At the end of a robot's forearm, this part carries the swinging wrist and the motor that bends it. Datum: joint face to the neck, on the roll axis; x forward, z up, mm.

- Neck: bore 66 × 4, four M6 on a 68 square, 4 mm dowel at z 38.
- Bend axis: along y, x 200. A trunnion each side: seat 64, flange 80 × 4 ending at y ±55, six M3 on 72.
- Wrist: barrel 82 × 58 wide between the trunnions. Its motor housing, 92 across, lies 30 above the bend axis and swings 120° up, 140° down.
- Zero gauge: a 3 mm pin along y at x 164, z 0, through the cheek at +y into the barrel, sets the bend to zero.
- Bend motor: axis x 75.5, flange 60 square × 5.5, the body behind it 60 round, reaching 84 inward from y 55. Its plate there: M4 at x 37.5 (z ±13) and 116.5 (z ±21).
- Covers, y ±55: M4 at (22, 0), (144, ±36), (236, 0).
- Leads pass from the neck to motor and wrist.
- 180 N at x 485; 1,200 a year.

The wrist is held on both sides, so the part is a fork: a hollow root for the motor and two cheeks. Its weight hangs at the forearm's end, which calls for aluminium. The hollow shape calls for cores, so it is sand cast in A356 and treated to T6.

The cheeks stand 62 mm apart, 2 mm clear of the barrel on each side, and are 24 mm thick. That leaves 20 mm of seat behind each trunnion's flange.

The motor lies crosswise in a 66 mm well that runs right through, so its leads come out on the far side, where a second way from the neck joins it. The belt runs outside one cheek and the wrist's leads outside the other, each under a cover.

The motor housing is wider than the gap. The fork's upper side is therefore scooped out to its shape with 2 mm to spare at 120° up. A 3 mm raised pilot centres the joint.

The part in build123d (millimetres):

```python
"""Wrist fork. Here x counts from 440 behind the joint face, the brief's datum, so the bend axis is at x 640; y and z are the brief's."""

import math
from functools import cache
from typing import NamedTuple
from build123d import *

FOREARM_L = 640
TWIST_Z = 30
RANGES = {"waist": (-170, 170), "shoulder": (-90, 155), "elbow": (-170, 80), "roll": (-195, 195), "bend": (-120, 140), "twist": (-360, 360)}
DRAFT = 1.5
STOCK = 2.5  # on cast faces that are machined
LEAD_IN = 0.5
SEAL_LEAD_IN, SEAL_SLOPE = 1, 30  # the cone over which an O-ring or a seal enters its bore
PLAY = 0.04  # off the diameter of a pilot
PITCH, FINE_PITCH = {3: 0.5, 4: 0.7, 5: 0.8, 6: 1, 8: 1.25, 10: 1.5, 12: 1.75, 14: 2, 16: 2}, 1.5
TAP_DRILL = {3: 2.5, 4: 3.3, 5: 4.2, 6: 5, 8: 6.8, 10: 8.5, 12: 10.2, 16: 14}
WAYS = {"+X": Vector(1, 0, 0), "-X": Vector(-1, 0, 0), "+Y": Vector(0, 1, 0), "-Y": Vector(0, -1, 0), "+Z": Vector(0, 0, 1), "-Z": Vector(0, 0, -1)}
NECK_DOWEL = (4, 12, 5)
BEND_GAUGE = 3
BELT_PITCH = 3
BEND_TEETH = (24, 24, 107)


def belt_centres(small, large, belt):
    mean = (belt - (small + large) / 2) * BELT_PITCH / 4
    return mean + math.sqrt(mean ** 2 - ((large - small) * BELT_PITCH / math.pi) ** 2 / 8)


PLATE_HOLES = [(-38, -13), (-38, 13), (41, -21), (41, 21)]
NECK_TO = 440
NECK_PILOT = 66
NECK_SQUARE = 86
NECK_PITCH = 68
FORK_R, FORK_HALF, FORK_GAP, FORK_NOSE, FORK_PAD = 45, 55, 31, 455, 46
BEND_MOTOR_X = FOREARM_L - belt_centres(*BEND_TEETH)
COVER_SCREWS = [(462, 0), (584, -36), (584, 36), (FOREARM_L + 36, 0)]
TRUNNION_D = 64
TRUNNION_FLANGE = 80
TRUNNION_T = 4
TRUNNION_PCD = 72
WRIST_R = 46
WRIST_RING = 102
WRIST_FACE = 133


class Cut(NamedTuple):
    """Machined features of one kind, entered at the spots from the side named by way."""
    name: str
    kind: str  # face, pocket, bore, drill, tap or ream
    way: object
    spots: list
    size: object  # a diameter or thread, or length, width and corner radius
    depth: float = 0
    over: float = 0  # metal above the spot that goes too
    rough: float = 0  # the hole that is there before
    fit: bool = False  # a seat, with a lead-in
    sealed: bool = False  # a seat that an O-ring or a seal enters
    island: float = 0  # a pilot that is left standing
    through: bool = False
    fine: bool = False  # the thread of a gland or plug
    pointed: bool = False  # a passage that ends in the drill's point

    @property
    def pitch(self):
        return FINE_PITCH if self.fine else PITCH[self.size]

    @property
    def mouth(self):
        """The lead-in's width, and its angle to the axis."""
        return (SEAL_LEAD_IN, SEAL_SLOPE) if self.sealed else (LEAD_IN, 45)

    @property
    def core(self):
        return self.size - FINE_PITCH if self.fine else TAP_DRILL[self.size]


def toward(way):
    return WAYS[way] if isinstance(way, str) else Vector(way).normalized()


def facing(way, spot=(0, 0, 0)):
    """The plane at a spot whose normal points along way."""
    z = toward(way)
    x = Vector(0, 1, 0) if abs(z.X) > 0.99 else Vector(1, 0, 0)
    return Plane(origin=spot, x_dir=x - z * x.dot(z), z_dir=z)


def at(spot, way="+Z", turn=0):
    return facing(way, spot).location * Rot(0, 0, turn)


def spread(way, centre, offsets):
    return [facing(way, centre).from_local_coords(p) for p in offsets]


def ring(way, centre, pcd, count, start=0):
    return spread(way, centre, [polar(pcd / 2, start + 360 * k / count) for k in range(count)])


def grid(way, centre, length, width):
    return spread(way, centre, [(i * length / 2, j * width / 2) for i, j in ((-1, -1), (1, -1), (1, 1), (-1, 1))])


def polar(radius, angle, centre=(0, 0)):
    return centre[0] + radius * math.cos(math.radians(angle)), centre[1] + radius * math.sin(math.radians(angle))


def outline(*corners):
    """A face from corners (x, y) or (x, y, radius)."""
    area = sum(a[0] * b[1] - a[1] * b[0] for a, b in zip(corners, corners[1:] + corners[:1]))
    with BuildSketch() as sketch:
        Polygon(*[c[:2] for c in corners[::1 if area > 0 else -1]], align=None)
        for corner in corners:
            if len(corner) > 2:
                fillet(sketch.vertices().sort_by_distance((*corner[:2], 0))[0], corner[2])
    return sketch.face()


def oblong(x0, x1, y0, y1, radius=0):
    return outline(*[(x, y, radius) if radius else (x, y) for x, y in ((x0, y0), (x1, y0), (x1, y1), (x0, y1))])


def disc(diameter, centre=(0, 0)):
    return Pos(*centre) * Face(Wire.make_circle(diameter / 2))


def turned(*profile):
    """A solid of revolution about z from corners (radius, z)."""
    with BuildPart() as part:
        revolve(Plane.XZ * outline(*profile), Axis.Z)
    return part.part


def side(y):
    """The plane at y on which a sketch reads as (x, z); it looks toward -y."""
    return Plane.XZ.offset(-y)


def drafted(face, ahead, behind=0, edge=0):
    """A cast body drawn from its parting face, with rounded edges at its ends."""
    with BuildPart() as part:
        for amount in filter(None, (ahead, -behind)):
            extrude(face, abs(amount), dir=face.normal_at() * math.copysign(1, amount), taper=DRAFT) if amount > 0 else extrude(-face, -amount, taper=DRAFT)
        for amount in filter(None, (ahead, -behind) if edge else ()):
            fillet(part.faces().sort_by(Axis((0, 0, 0), face.normal_at() * amount))[-1].edges(), edge)
    return part.part


def drill_depth(cut):
    """How deep the tap drill goes at its full diameter."""
    return cut.depth + (0 if cut.through else 2.5 * cut.pitch)


def cutter(cut):
    """The room that one feature takes, along z from its spot."""
    if isinstance(cut.size, tuple):
        length, width, radius = cut.size
        return Solid.extrude(Pos(0, 0, -cut.depth) * oblong(-length / 2, length / 2, -width / 2, width / 2, radius), (0, 0, cut.depth + cut.over))
    r, inner, low, top = cut.size / 2, cut.island / 2, -cut.depth, cut.over + 0.01
    if cut.kind == "tap" and not cut.through:
        core, end = cut.core / 2, -drill_depth(cut)
        return turned((0, top), (r, top), (r, low), (core, low), (core, end), (0, end - 0.6 * core))
    if cut.pointed:
        return turned((0, top), (r, top), (r, low), (0, low - 0.6 * r))
    if cut.fit:
        width, slope = cut.mouth
        seat = [(r + width, 0), (r, -width / math.tan(math.radians(slope))), (r, low), (inner, low)]
        return turned((inner, top), (r + width, top), *seat) if cut.over else turned((inner, 0), *seat)
    return turned((inner, top), (r, top), (r, low), (inner, low))


def machine(cuts):
    """Cuts the features out of the part that is being built."""
    for cut in cuts:
        tool = cutter(cut)
        with Locations(*[at(spot, cut.way) for spot in cut.spots]):
            add(tool, mode=Mode.SUBTRACT)


def dowel_seat(name, way, spots, dowel):
    """The holes that a dowel is tapped into."""
    d, length, out = dowel
    return Cut(name, "ream", way, spots, d, length - out)


FORK_PIN = (NECK_TO, 0, 38)


def square_block(x0, x1, width, radius):
    """A rounded square across x, with draft from z = 0."""
    h, lean = width / 2, 1
    with BuildPart() as part:
        extrude(Plane.YZ.offset(x0 - lean) * outline((-h, -h, radius), (h, -h, radius), (h + lean, 0), (h, h, radius), (-h, h, radius), (-h - lean, 0)), x1 - x0 + 2 * lean)
        extrude(side(60) * outline((x0, -h), (x1, -h), (x1 + lean, 0), (x1, h), (x0, h), (x0 - lean, 0)), 120, mode=Mode.INTERSECT)
    return part.part


FORK_POST, FORK_MOUNT = (NECK_TO - 3, 14, 0), (570, -FORK_HALF, 0)  # where the wrist's leads are tied
FORK_CUTS = [
    Cut("pilot face", "face", "-X", [(NECK_TO - 3, 0, 0)], 130, over=STOCK + 1, rough=0),
    Cut("joint face", "bore", "-X", [(NECK_TO - 3, 0, 0)], 130, 3, island=NECK_PILOT - PLAY),
    Cut("neck threads", "tap", "-X", grid("-X", (NECK_TO, 0, 0), NECK_PITCH, NECK_PITCH), 6, 13),
    Cut("post thread", "tap", "-X", [FORK_POST], 4, 10),
    dowel_seat("dowel hole", "-X", [FORK_PIN], NECK_DOWEL),
    Cut("zero hole", "ream", "+Y", [(FOREARM_L - TRUNNION_PCD / 2, FORK_HALF - TRUNNION_T, 0)], BEND_GAUGE, FORK_HALF - TRUNNION_T - FORK_GAP, through=True),
    *[cut for way, y in (("+Y", FORK_HALF), ("-Y", -FORK_HALF)) for cut in (
        Cut("cover face", "face", way, [(570, y, 0)], (240, 96, 0), over=STOCK + 1.5),
        Cut("flange recess", "bore", way, [(FOREARM_L, y, 0)], TRUNNION_FLANGE + 0.4, TRUNNION_T),
        Cut("trunnion threads", "tap", way, ring(way, Vector(FOREARM_L, y, 0) - WAYS[way] * TRUNNION_T, TRUNNION_PCD, 6, 30), 3, 9),
        Cut("cover threads", "tap", way, [(x, y, z) for x, z in COVER_SCREWS], 4, 12))],
    Cut("trunnion bores", "bore", "+Y", [(FOREARM_L, FORK_HALF - TRUNNION_T, 0)], TRUNNION_D, FORK_HALF - TRUNNION_T - FORK_GAP + 1, fit=True),
    Cut("trunnion bores", "bore", "-Y", [(FOREARM_L, TRUNNION_T - FORK_HALF, 0)], TRUNNION_D, FORK_HALF - TRUNNION_T - FORK_GAP + 1, fit=True),
    Cut("motor pocket", "pocket", "+Y", [(BEND_MOTOR_X, FORK_HALF, 0)], (64, 63, 5), 13),
    Cut("plate threads", "tap", "+Y", spread("+Y", (BEND_MOTOR_X, FORK_HALF, 0), PLATE_HOLES), 4, 9),
    Cut("mount thread", "tap", "-Y", [FORK_MOUNT], 4, 8),
]
FORK_JIG = [Cut("accessory thread", "tap", "-Z", [(NECK_TO + 14, 0, -FORK_PAD)], 5, 8)]


def wrist_shell(gap=0):
    """The outside of the twist motor's housing, in the wrist's frame."""
    r, rim = WRIST_R + gap, WRIST_RING / 2 + gap
    return at((0, 0, TWIST_Z), "+X") * turned((0, 52 - gap), (22 + gap / 2, 54 - gap, 10), (r, 84 - gap / 2, 22), (r, WRIST_FACE - 22 - gap / 2, 10), (rim, WRIST_FACE - 14 - gap / 2, 3), (rim, WRIST_FACE + 1.5), (0, WRIST_FACE + 6))


def fork_side(inset=0, nose=0):
    """The outline of a cheek and its cover."""
    r, x = FORK_R - inset, FORK_NOSE + inset + nose
    with BuildSketch() as sketch:
        add(outline((FOREARM_L, r), (x + 28 - inset / 2, r, 26 - inset), (x, 15 - inset / 3, 14 - inset / 2), (x, inset / 3 - 15, 14 - inset / 2), (x + 28 - inset / 2, -r, 26 - inset), (FOREARM_L, -r)))
        with BuildLine():
            ThreePointArc((FOREARM_L, -r), (FOREARM_L + r, 0), (FOREARM_L, r))
            Line((FOREARM_L, r), (FOREARM_L, -r))
        make_face()
    return sketch.face()


@cache
def fork_body():
    wide, high = FORK_HALF + STOCK, FORK_R + 5
    with BuildPart() as gap:
        extrude(side(50) * outline((542, -high), (700, -high), (700, high), (516, high), (570, 4, 10), (586, -16, 10)), 100)
        extrude(Plane.YZ.offset(500) * outline((-FORK_GAP - 1, -high), (FORK_GAP + 1, -high), (FORK_GAP, 0), (FORK_GAP + 1, high), (-FORK_GAP - 1, high), (-FORK_GAP, 0)), 220, mode=Mode.INTERSECT)
    with BuildPart() as part:
        extrude(side(70) * fork_side(), 140)
        extrude(Plane.YZ.offset(400) * outline((0.5 - wide, -high), (wide - 0.5, -high), (wide + 0.5, 0), (wide - 0.5, high), (0.5 - wide, high), (-wide - 0.5, 0)), 320, mode=Mode.INTERSECT)
        add(square_block(NECK_TO - 4.5, 500, NECK_SQUARE, 12))
        add(drafted(facing("-Z", (0, 0, 6 - FORK_PAD)) * oblong(NECK_TO - 3, NECK_TO + 30, -29, 29, 2), 6))  # accessory pad
        add(gap.part, mode=Mode.SUBTRACT)
        add(Pos(FOREARM_L, 0, 0) * Rot(0, RANGES["bend"][0], 0) * wrist_shell(2), mode=Mode.SUBTRACT)  # room for the wrist folded back
    return part.part


@cache
def fork_room():
    """The bend motor's well and the cable way from the neck"""
    with BuildPart() as part:
        with Locations(at((BEND_MOTOR_X, 0, 0), "+Y")):
            add(turned((0, -86), (33, -85), (33, 85), (0, 86)))
        loft([Plane.YZ.offset(x) * disc(34, (y, 0)) for x, y in ((405, -10), (NECK_TO + 6, -10), (500, -28))], ruled=True)
    return part.part


@cache
def make_wrist_fork():
    with BuildPart() as part:
        add(fork_body())
        add(fork_room(), mode=Mode.SUBTRACT)
        machine(FORK_CUTS + FORK_JIG)
    return part.part


result = make_wrist_fork()
```
